The latch of an oven door hooks behind a mushroom-headed stud in the cabinet. The stud has an M6 thread, 1 mm pitch, and is screwed in or out to set how tightly the door shuts. It passes through a clearance hole in an upright steel strip only 1.21 mm thick, and this part gives it its thread behind that strip. In its middle setting, the stud's end stands 7.6 mm behind the strip. The latch pulls it forward with 56 N, on the upper side of the head, up to 8.5 mm from the axis. From the stud's axis there are 15.8 mm to a wall on the left and 13 mm to the strip's edge on the right. Insulation leaves a pocket 44 mm high, centred on the stud, and 9.5 mm deep behind the strip. It is dry there. Yearly need: 2,000.

The strip alone would give the stud little more than one turn of thread. A pad of 7.94 mm plate gives nearly eight. The stud fills about seven of them in its middle setting, and still about five when backed out by 2 mm. The plate also fits the 9.5 mm pocket.

The pad is S235, which welds readily to the strip. It is laser-cut, then drilled and tapped M6 right through, so that the stud can also be screwed further in. It measures 20 x 40 mm, with the long side upright. The latch pulls on the upper side of the head and so tilts the stud in that direction, with at most 56 x 8.5 = 480 N mm. Over 40 mm of height, the thin strip feels this as 12 N at each end of the pad. The 20 mm width leaves 3 mm of strip on the right for a weld. It is powder-coated together with the strip, with the thread plugged, as the coat would jam the stud.

The model, in build123d:

```python
"""Keeper block. The tapped pad for the latch's stud, welded behind the strip.
Drawn lying down: z = 0 is the face on the strip, z runs to the rear along the stud's axis, and y points up."""

from collections import namedtuple
from build123d import *

RIGHT = (1, 0, 0)
BACK = (0, 1, 0)
UP = (0, 0, 1)
DOWN = (0, 0, -1)
THICK_PLATE = 7.94
Thread = namedtuple("Thread", "name d pitch drill")
M6 = Thread("M6", 6, 1, 5)
KEEPER_BLOCK = (20, 40)


def at(point, way=UP, x_dir=None):
    """The place whose z axis points along way."""
    return Plane(point, x_dir or (BACK if way[0] else RIGHT), way).location


def drill(points, way, d, depth):
    with Locations(*[at(point, way) for point in points]):
        Cylinder(d / 2, depth, align=(Align.CENTER, Align.CENTER, Align.MIN), mode=Mode.SUBTRACT)


def pad(size, r, z0, z1, middle=(0, 0), draft=0, mode=Mode.ADD):
    """A round-cornered rectangle, extruded from z0 to z1; with draft it narrows on the way."""
    with BuildSketch(Plane((*middle, z0), RIGHT, UP if z1 > z0 else DOWN)) as section:
        RectangleRounded(*size, r)
    extrude(section.sketch, abs(z1 - z0), taper=draft, mode=mode)


with BuildPart() as keeper_block:
    pad(KEEPER_BLOCK, 2, 0, THICK_PLATE)
    drill([(0, 0, 0)], UP, M6.d, THICK_PLATE)

result = keeper_block.part
```
